Inside a drawing toy's round body a motor unit rocks on two pins. This part holds the pins down, carries a circuit board and screens the arm openings. Datum: middle of the hinge axis; x along it, y rearward, z up; mm.

- Pins: 3 across, x ±33.4 to ±49.4, in forks at x ±43 (2.5 thick, 7.4 wide, up to z 8.5). Up to 30 N upward on one.
- Supports: cored posts, tops at z 0, at (±46, ±6) and (0, -41).
- Board: underside z 30, holes at (±20, -37) and (±25.5, -12).
- Motor unit: x ±41.3, behind y -6, but its cover, at z 20.1 to 22.3, reaches y -7; a sprung tongue, 10 wide, reaches y -29.
- Body: inside radius 51.5; columns 9.5 across at (±35, -25).
- Arm openings: both sides, y -21 to 41, z 7 to 28; arms' undersides at z 14.2.
- Plugged leads rise near (±34, -33) and (±29, -37), out of the openings' reach.
- 100,000 yearly.

One ABS moulding can do all three jobs, because everything it touches is reached from above. It is a plate 2.2 mm thick and 51 mm in radius, cut away behind for the motor unit, with a slot 13 mm wide for the tongue.

The plate slides down over the forks and caps the pins. Outside each fork a 3.2 mm half-round groove lies over the pin. A groove 1.6 mm deep would leave only 0.6 mm of plate, so a rib on top brings it to 1.9 mm against the 30 N.

Four hollow posts carry the board. From them, fences 1.4 mm thick rise to z 27.5, almost the top of the arm openings, and keep the leads away from the arms. The leads pass through notches that are open at the rim, so plugged leads are laid in, not threaded.

Beside the pins, curved guards 1.6 mm thick screen the front half of each opening up to z 12.5, which leaves 1.7 mm under the level arm. The mould needs no slides.

CAD program (build123d, mm):

```python
"""Chassis. Caps the hinge pins, guards the arm slots and carries the main board. Its origin lies on the hinge."""

import math
from build123d import *

RIB_DRAFT = 0.6  # degrees, on ribs, posts and bores
PLATE = 2.2  # thickness of the plate
RIB = 1.4
LEAD_IN = 0.4
BODY_R = 55
SLOT_LOW = 45
HINGE_Z, HINGE_D, HINGE_L, HINGE_X = 38, 3, 16, 33.4  # two pins across the body's middle
HINGE_PLAY = 0.2
FORK_X = 43
FORK_T = 2.5
FORK_W = 7.4
FRAME_X = 41.3
SPRING_Y = -24
TONGUE_W = 10
SHELL_SCREWS = [(-35, -25), (35, -25), (-23.5, 39.5), (23.5, 39.5)]
WELL_D = 8.8
CHASSIS_R, CHASSIS_REAR, CHASSIS_WING_X, CHASSIS_WING_Y = 51, -8.5, 42.2, 10
GUARD_R, GUARD_Z, GUARD_T, GUARD_ANGLES = 53.4, 50.5, 1.6, (-20, 10)
CHASSIS_SCREWS = [(-46, -6), (-46, 6), (46, -6), (46, 6), (0, -41)]
BAY_R, BAY_ANGLES = 39, (-56.5, -35.5)  # notches in the chassis's rim, through which the leads rise
FENCE_END, FENCE_Z = (45.5, -21), 65.5  # walls that shut the leads off from the arm slots
MAIN_Z = 68
MAIN_SCREWS = [(-20, -37), (20, -37), (-25.5, -12), (25.5, -12)]
SMALL_SCREW = (2.2, 6.5, 1.75, 2.5, 4.8)
ON_FLOOR = (Align.CENTER, Align.CENTER, Align.MIN)


def lean(height, angle=RIB_DRAFT):
    """What a drafted face gains over that height."""
    return abs(height) * math.tan(math.radians(angle))


def polar(radius, angle, centre=(0, 0)):
    return centre[0] + radius * math.cos(math.radians(angle)), centre[1] + radius * math.sin(math.radians(angle))


def round_post(places, root, tip, d, draft=RIB_DRAFT, mode=Mode.ADD, plane=Plane.XY):
    """Round posts or holes along the plane's normal, d across at the tip and wider at the root."""
    way = math.copysign(1, tip - root)
    with Locations(*[Plane(plane.from_local_coords((x, y, root)), plane.x_dir, plane.z_dir * way) for x, y in places]):
        if draft:
            Cone(d / 2 + lean(tip - root, draft), d / 2, abs(tip - root), align=ON_FLOOR, mode=mode)
        else:
            Cylinder(d / 2, abs(tip - root), align=ON_FLOOR, mode=mode)


def block(centre, size, root, tip, turn=0, corner=0, draft=RIB_DRAFT, mode=Mode.ADD, plane=Plane.XY):
    """A rib, pad or pocket along the plane's normal, of that size at the tip and larger at the root."""
    gain, way = lean(tip - root, draft), math.copysign(1, tip - root)
    base = Plane(plane.from_local_coords((*centre, root)), plane.x_dir, plane.z_dir * way)
    with BuildPart(mode=Mode.PRIVATE) as pad:
        with BuildSketch():
            Rectangle(size[0] + 2 * gain, size[1] + 2 * gain, rotation=way * turn)
        extrude(amount=abs(tip - root), taper=draft)
        if corner:
            fillet([edge for edge in pad.edges() if abs(edge.tangent_at().Z) > 0.9], corner)
    add(base * pad.part, mode=mode)


def rib(a, b, root, tip, thick=RIB):
    """A drafted rib from a to b."""
    block(((a[0] + b[0]) / 2, (a[1] + b[1]) / 2), (math.dist(a, b), thick), root, tip, math.degrees(math.atan2(b[1] - a[1], b[0] - a[0])))


def bore(places, mouth, floor, d, lead_in=LEAD_IN, plane=Plane.XY):
    """Cored holes with a lead-in at the mouth."""
    round_post(places, mouth, floor, d, 0, Mode.SUBTRACT, plane)
    if lead_in:
        round_post(places, mouth, mouth + math.copysign(lead_in, floor - mouth), d, 45, Mode.SUBTRACT, plane)


def pilot(places, mouth, floor, screw):
    """Drafted holes for tapping screws, of the screw's pilot size in the middle of its grip."""
    round_post(places, mouth, floor, screw[2] - 2 * lean(abs(floor - mouth) - screw[0]), mode=Mode.SUBTRACT)
    round_post(places, mouth, mouth + math.copysign(LEAD_IN, floor - mouth), screw[2], 45, Mode.SUBTRACT)


def turned(points, plane=Plane.XZ, axis=Axis.Z, mode=Mode.ADD):
    """Revolves a polygon; a third number on a corner rounds it, or if negative chamfers it."""
    with BuildSketch(plane) as profile:
        Polygon(*[p[:2] for p in points], align=None)
        for x, y, radius in (p for p in points if len(p) == 3):
            (fillet if radius > 0 else chamfer)(profile.vertices().sort_by_distance((x, y, 0))[0], abs(radius))
    revolve(profile.sketch, axis, mode=mode)


def sector(inner, outer, start, end, root, tip, corner=0, taper=0):
    """A piece of a ring about Z, between two angles; its outer corners may be rounded."""
    with BuildPart(mode=Mode.PRIVATE) as piece:
        with BuildSketch(Plane.XY.offset(root)):
            with BuildLine():
                ThreePointArc(*[polar(outer, a) for a in (start, (start + end) / 2, end)])
                Line(polar(outer, end), polar(inner, end))
                ThreePointArc(*[polar(inner, a) for a in (end, (start + end) / 2, start)])
                Line(polar(inner, start), polar(outer, start))
            make_face()
        extrude(amount=tip - root)
        if taper:
            draft(piece.faces().filter_by(Plane.XY, reverse=True), Plane.XY.offset(root), taper)
        if corner:
            fillet([edge for edge in piece.edges() if abs(edge.tangent_at().Z) > 0.9 and math.hypot(edge.center().X, edge.center().Y) > (inner + outer) / 2], corner)
    add(piece.part)


def guard_line(inset):
    """Radius and height of the guards' outer face, or of a face that far inside it."""
    sill = SLOT_LOW - HINGE_Z + 0.2
    return [(CHASSIS_R - inset, PLATE), (CHASSIS_R + 0.4 - inset, sill + inset / 2), (GUARD_R - 0.1 - inset, sill + 1 + inset / 2), (GUARD_R - inset, GUARD_Z - HINGE_Z)]


notch_x, fence = FORK_X + FORK_T / 2 + 0.3, FENCE_Z - HINGE_Z
with BuildPart() as chassis:
    with BuildSketch():
        Circle(CHASSIS_R)
        with Locations((0, CHASSIS_WING_Y)):
            Rectangle(2 * BODY_R, BODY_R, align=(Align.CENTER, Align.MIN), mode=Mode.SUBTRACT)
        with Locations((0, CHASSIS_REAR)):
            Rectangle(2 * CHASSIS_WING_X, BODY_R, align=(Align.CENTER, Align.MIN), mode=Mode.SUBTRACT)
        Rectangle(2 * notch_x, FORK_W + 0.8, mode=Mode.SUBTRACT)  # it slides down over the forks
        with Locations((0, SPRING_Y / 2)):
            SlotCenterToCenter(-SPRING_Y, TONGUE_W + 3, rotation=90, mode=Mode.SUBTRACT)
        with Locations(*SHELL_SCREWS[:2]):
            Circle(WELL_D / 2 + 0.45, mode=Mode.SUBTRACT)
    extrude(amount=PLATE)
    for side in (-1, 1):
        with BuildPart(mode=Mode.SUBTRACT):  # open at the rim, so that no lead is threaded
            sector(BAY_R, BODY_R, *sorted(90 - side * (90 - angle) for angle in BAY_ANGLES), 0, PLATE)
        with BuildPart():  # guard that rises into the arm's slot
            sector(CHASSIS_R - 4, BODY_R + 2, *sorted(90 - side * (90 - angle) for angle in GUARD_ANGLES), PLATE, GUARD_Z - HINGE_Z, taper=5)
            turned(guard_line(0) + guard_line(GUARD_T)[::-1], mode=Mode.INTERSECT)
        rib((side * (notch_x + 0.2), 0), (side * (CHASSIS_R - 1), 0), PLATE, PLATE + 1.3, HINGE_D + 3)
        round_post([(0, 0)], side * FRAME_X, side * (HINGE_X + HINGE_L + 0.3), HINGE_D + HINGE_PLAY, 0, Mode.SUBTRACT, Plane.YZ)
        for x, y in (MAIN_SCREWS[1], FENCE_END):  # two fences shut the rising leads off from the arm slots
            rib((side * MAIN_SCREWS[3][0], MAIN_SCREWS[3][1]), (side * x, y), PLATE, fence)
    rib(MAIN_SCREWS[0], MAIN_SCREWS[1], PLATE, 5)
    round_post(MAIN_SCREWS, PLATE, MAIN_Z - HINGE_Z, SMALL_SCREW[4] + 0.4)
    round_post(MAIN_SCREWS, 0, MAIN_Z - HINGE_Z - 9, 2.6, mode=Mode.SUBTRACT)
    pilot(MAIN_SCREWS, MAIN_Z - HINGE_Z, MAIN_Z - HINGE_Z - 7, SMALL_SCREW)
    bore(CHASSIS_SCREWS, 0, PLATE, SMALL_SCREW[3])

result = chassis.part
```
